The battery of our toy quadcopter slides into the tail, nose first, and a child changes it without tools. You design the lower half of its case; a lid closes it for good at z = 0. 200,000 a year.

The datum is the pack's front, y running back. The bay is of ABS and 23.2 mm wide at z = 0. Its floor is two runners, 1.1 mm wide, at x = 6 and -6, with their tops at z = -7.05 and free room between them. A notch in its mouth, 9 mm wide and 0.8 deep, lets a latch in. A cross rib as high as the runners stands at y = 4.7 to 5.8 for a catch. The pack can rise 0.3 mm off the floor. It should click in under 5 N and hold 5 N.

The bay ends at y = 39. Behind it the case completes the fuselage: half widths 12.9, 10.6, 7.2 and 3.6 mm at y = 39, 42.8, 45.2 and 46.3, undersides at z = -10.2, -9.2, -7.8 and -6.

Inside lies a pouch cell, 20 x 37 and 7.5 high, from y = 3.6 back. Its first 5 mm are a thinner circuit board, whose underside lies 0.7 mm above the pouch's. A plug, 4.6 x 3 mm, sits at the front on z = 0, with a groove 1.2 wide for the wall.

ABS is springy enough for a moulded latch and welds well to a lid. The walls are 1.1 mm, which also fits the plug's groove. The nose tapers 1 mm all round, so the pack finds the bay.

A slot frees a tongue 8 mm wide in the floor, with a latch 0.8 mm deep, 11.5 mm from the tongue's root. Bent fully, it presses with 3 x 2,300 x 0.89 x 0.8 / 11.5³ = 3.2 N. ABS on ABS has a friction of 0.5 to 0.6, so the 25 degree ramp goes in at 4.0 to 4.7 N, just under the limit. A 60 degree back fails: with the pack raised and only 0.5 mm engaged it still holds over 30 N, and from a friction of 0.58 it locks, so a child can't pull the pack out. So the back has 45 degrees: it holds 6 to 8 N with the pack raised, and 10 to 13 N fully engaged. It reaches further back, to y = 5.1 at the floor, and the bay's designer is asked to move the rib 0.3 mm back, to y = 5.0 to 6.1. At 4.7 the rib would keep the tongue bent by up to 0.4 mm. Strain at the root is 1 %.

Two rails carry the cell 0.4 mm above the floor, clear of the bending tongue: that rises less than 0.4 mm under the pouch, and 0.9 mm under the circuit board, which lies 1.1 mm above the floor. The cell has about 0.3 mm on each side. A small rib under the tail gives fingers a hold. Three bosses have 1.4 mm holes that locate the lid. The tool parts at the rim.

The model, in CadQuery, leaves out the bay with its rib:

```python
"""Battery tray. It is drawn at its place in the aircraft: the pack's front lies at y = -10, and the rim, the brief's z = 0, at z = 21."""

import math
import cadquery as cq

SEAM = 21  # the rim, where tray and lid meet
DRAFT = 0.6
PLAY = 0.1  # on each side of a moulded slip fit
NOSE_Y, NOSE_TILT, NOSE_R = -29.3, 9, 10.9  # the fuselage's front end: its place, tilt and radius
HULL = [
    (NOSE_Y, NOSE_R, 31.8, 10.2, 2, 2, 31.8, NOSE_TILT),
    (-26, 12.4, 33.7, 9.2, 2.05, 2.15, 33.9, 7),
    (-21, 13.8, 34.6, 8.8, 2.2, 2.35, 35.2, 4),
    (-13, 14.8, 34.6, 8.8, 2.45, 2.55, 35.6, 1),
    (0, 15.1, 33.8, 9.2, 2.65, 2.65, 35.2, 0),
    (12, 15, 32.6, 9.6, 2.7, 2.7, 34.2, 0),
    (22, 14.2, 31.2, 10.1, 2.8, 2.8, 32.5, 0),
    (29, 12.9, 30, 10.8, 2.9, 2.9, 31, 0),
    (32.8, 10.6, 29.3, 11.8, 3, 2.9, 30, 0),
    (35.2, 7.2, 28.7, 13.2, 3, 2.8, 29, 0),
    (36.3, 3.6, 27.4, 15, 2.7, 2.6, 28, 0),
]
BUTTON_Y = -14.8
PANEL_END_Y = 10.7
PANEL_W = 10.6
SCOOP_X, SCOOP_W, SCOOP_DEPTH = 8.8, 7, 0.45  # the hollow along each shoulder
BOSS_D = 3
PACK_W, PACK_Z, PACK_FRONT, PACK_R, PACK_WALL, PACK_PLAY = 22.9, (14.1, 25.1), -10, 2.8, 1.1, 0.15
PACK_LEAD, PACK_LEAD_L = 1, 2  # its nose tapers all round
TAIL_Y = 29  # behind this the pack's cap is the tail
TONGUE_W, TONGUE_Y, TONGUE_SLOT, LATCH_Y, LATCH_H, LATCH_IN, LATCH_OUT = 8, (-7.8, 5.8), 1, -5.7, 0.8, 25, 45
CELL_RAIL_X, CELL_RAIL_H = 6.5, 0.4  # the cell lies clear of the tongue, and may swell by a tenth
PACK_PINS, PACK_PIN_D = [(7.2, -8.3), (-7.2, -8.3), (0, 33.9)], 1.2
PLUG_W = 4.6
PLUG_H = 3
SLOPE = math.tan(math.radians(DRAFT))
CELL_Z = PACK_Z[0] + PACK_WALL + CELL_RAIL_H


def level(z):
    return cq.Workplane("XY", origin=(0, 0, z))


def both_sides(points):
    """The points and their mirror images across x = 0."""
    return points + [(-x, y) for x, y in points[::-1] if x]


def between(rows, t):
    """The row at t (0 to 1) on smooth curves through the given rows."""
    steps = [math.hypot(b[0] - a[0], b[1] - a[1]) for a, b in zip(rows, rows[1:])]
    rates = [[(v - u) / h for u, v in zip(a, b)] for a, b, h in zip(rows, rows[1:], steps)]
    slopes = [rates[0], *([(p * k + q * h) / (h + k) for p, q in zip(a, b)] for a, b, h, k in zip(rates, rates[1:], steps, steps[1:])), rates[-1]]
    run = [sum(steps[:i]) for i in range(len(rows))]
    k = min(max(sum(r <= t * run[-1] for r in run) - 1, 0), len(steps) - 1)
    h, s = steps[k], (t * run[-1] - run[k]) / steps[k]
    return [(1 + 2 * s) * (1 - s) ** 2 * a + s * (1 - s) ** 2 * h * p + s * s * (3 - 2 * s) * b + s * s * (s - 1) * h * q for a, b, p, q in zip(rows[k], rows[k + 1], slopes[k], slopes[k + 1])]


def oval(row, turn):
    """A point of a row's section, which is widest at the seam: 2 is an ellipse, 3 is full."""
    half, top, bottom, above, below = row[1:6]
    across, up, mean = math.cos(turn), math.sin(turn), (top - bottom) / 2
    high, power = (top - SEAM, above) if up > 0 else (SEAM - bottom, below)
    reach = (abs(across) ** power + abs(up * mean / high) ** power) ** (-1 / power)
    return half * reach * across, SEAM + mean * reach * up


def hull_point(t, turn):
    row = between(HULL, t)
    x, z = oval(row, turn)
    y = row[0] - (z - SEAM) * math.tan(math.radians(row[7]))
    if z > SEAM:  # the fuselage's back swells to a low plateau, with soft flanks 6 wide
        beside = math.hypot(x, y - min(max(y, BUTTON_Y), PANEL_END_Y)) - PANEL_W / 2
        flank, ahead = min(max(1 - beside / 6, 0), 1), min(max((y - NOSE_Y) / 10, 0), 1)
        z += flank * flank * (3 - 2 * flank) * ahead * (row[6] - x * x / 60 - z)
        across, along = min(abs(abs(x) - SCOOP_X) / SCOOP_W * 2, 1), min(abs(y / NOSE_Y), 1)
        z -= SCOOP_DEPTH * (1 - across**2) ** 2 * (1 - along**4) ** 2
    return cq.Vector(x, y, z)


def lofted(point, rings, spokes, depth=0, span=(0, 1)):
    """The smooth solid through point(t, turn), or the one that lies depth under its surface."""

    def sunk(t, turn):
        normal = (point(t + 0.004, turn) - point(t - 0.004, turn)).cross(point(t, turn + 0.02) - point(t, turn - 0.02))
        return point(t, turn) - normal.normalized() * depth

    sections = []
    for i in range(rings):
        t = span[0] + (span[1] - span[0]) * i / (rings - 1)
        points = [sunk(t, math.tau * ((k + 1) / spokes - 0.25)) for k in range(spokes)]
        if i in (0, rings - 1):  # the ends are flat
            a, b, c = (point(t, turn) for turn in (0, 2, 4))
            normal, middle = (b - a).cross(c - a).normalized(), sum(points, cq.Vector()) * (1 / spokes)
            points = [p - normal * (p - middle).dot(normal) for p in points]
        sections.append(cq.Wire.assembleEdges([cq.Edge.makeSpline(points, periodic=True, parameters=list(range(spokes + 1)))]))
    return cq.Workplane(obj=cq.Solid.makeLoft(sections))


def hull(depth=0):
    """The fuselage; below its surface it runs out through the open nose."""
    return lofted(hull_point, 30, 48, depth, (-0.02, 0.995) if depth > 0 else (0, 1))


def rib(x, y, length, width, root, crest):
    """A drafted rib or block, length by width at its crest, that grows from the height root."""
    grow = 2 * SLOPE * abs(crest - root)
    plane = cq.Plane(origin=(x, y, root), xDir=(1, 0, 0), normal=(0, 0, crest - root))
    return cq.Workplane(plane).rect(length + grow, width + grow).extrude(abs(crest - root), taper=DRAFT)


def post(d, crest, root):
    """A drafted boss or core pin on the z axis, d across at its crest."""
    radii = (d / 2, d / 2 + SLOPE * abs(root - crest))
    cone = cq.Solid.makeCone(*(radii if crest < root else radii[::-1]), abs(root - crest), cq.Vector(0, 0, min(crest, root)))
    return cq.Workplane(obj=cone).rotate((0, 0, 0), (0, 0, 1), 30)


def pack_section(grow, y):
    """Across the pack at y: widest at the seam, and larger all round by grow."""
    half = [(PACK_W / 2 + grow - SLOPE * abs(z - SEAM), z) for z in (PACK_Z[0] - grow, SEAM, PACK_Z[1] + grow)]
    outline = cq.Wire.makePolygon([cq.Vector(x, y, z) for x, z in both_sides(half)], close=True)
    face = cq.Face.makeFromWires(outline)
    return face.fillet2D(PACK_R + grow, [v for v in face.Vertices() if abs(v.Z - SEAM) > 1]).outerWire()


def pack_body(grow, end):
    """The straight part of the battery pack with its tapered nose, larger all round by grow, back to y = end."""
    front, high = PACK_FRONT - grow, PACK_Z[1] - PACK_Z[0]
    shoulder = PACK_FRONT + PACK_LEAD_L - grow * math.tan(math.atan2(PACK_LEAD, PACK_LEAD_L) / 2)
    sections = [pack_section(grow - less, y) for y, less in ((shoulder - 1.2 * PACK_LEAD_L, 1.2 * PACK_LEAD), (shoulder, 0), (end, 0))]
    ahead = (  # draft of the front
        cq.Workplane("YZ", origin=(0, front, SEAM))
        .polyline([(0, 0), (SLOPE * high, high), (-3, high), (-3, -high), (SLOPE * high, -high)])
        .close()
        .extrude(PACK_W, both=True)
    )
    return cq.Workplane(obj=cq.Solid.makeLoft(sections, True)).cut(ahead)


def tail_room(y, top):
    """All that lies behind y and under top; its front leans back above and below the seam."""
    return (
        cq.Workplane("YZ")
        .polyline([(y + SLOPE * SEAM, 0), (y + 40, 0), (y + 40, top), (y + SLOPE * (top - SEAM), top), (y, SEAM)])
        .close()
        .extrude(PACK_W * 0.7, both=True)
    )


def pack_room(depth):
    """What lies depth under the outside of the pack."""
    room = pack_body(-depth, TAIL_Y + 2).union(tail_room(TAIL_Y + PACK_PLAY + depth, PACK_Z[1] - depth))
    return room.intersect(hull(depth))


def plug_hole():
    """For the plug's neck, half in the tray and half in the lid."""
    return cq.Workplane("XY", origin=(0, PACK_FRONT, SEAM)).box(PLUG_W + 2 * PLAY, 2 * PACK_WALL + 0.4, PLUG_H + 2 * PLAY)


def pack_case():
    """Both halves as one hollow body; the cap follows the fuselage."""
    room = pack_room(PACK_WALL)
    for x, y in PACK_PINS:
        for z in (PACK_Z[0] - 4, PACK_Z[1]):
            room = room.cut(post(BOSS_D + 2 * PLAY, SEAM, z).translate((x, y, 0)))
    return (
        hull()
        .intersect(tail_room(TAIL_Y + PACK_PLAY, PACK_Z[1]))
        .union(pack_body(0, TAIL_Y + 0.5))
        .union(rib(0, TAIL_Y + 2.2, 8, 1.2, PACK_Z[0] - 1, HULL[3][3] + 0.5))  # finger grip
        .cut(room)
        .cut(plug_hole())
    )


def make_battery_tray():
    front, root = TONGUE_Y
    tray = pack_case().cut(level(SEAM).box(100, 100, 20, centered=(True, True, False)))
    for x in (CELL_RAIL_X, -CELL_RAIL_X):
        tray = tray.union(rib(x, (root + TAIL_Y - 2) / 2, 1.5, TAIL_Y - 2 - root, PACK_Z[0] + PACK_WALL / 2, CELL_Z))

    inner, outer = TONGUE_W / 2, TONGUE_W / 2 + TONGUE_SLOT
    slot = (  # frees the latch's tongue
        level(PACK_Z[0])
        .polyline(both_sides([(inner, front), (inner, root), (outer, root), (outer, front - TONGUE_SLOT)]))
        .close()
        .extrude(PACK_WALL + PACK_LEAD / 2)
    )
    # it clicks home under 5 N and pulls out at 6 to 13; a back of 60 degrees would all but lock
    way_in, way_out = (LATCH_H / math.tan(math.radians(angle)) for angle in (LATCH_IN, LATCH_OUT))
    latch = (
        cq.Workplane("YZ", origin=(0, LATCH_Y, PACK_Z[0]))
        .polyline([(-0.2 - way_in, 0), (-0.2, -LATCH_H), (0, -LATCH_H), (way_out, 0)])
        .close()
        .extrude(TONGUE_W / 2, both=True)
    )
    pin_holes = level(SEAM).pushPoints(PACK_PINS).circle(PACK_PIN_D / 2 + PLAY).extrude(-2)
    return tray.cut(slot).union(latch).cut(pin_holes)


result = make_battery_tray()
```
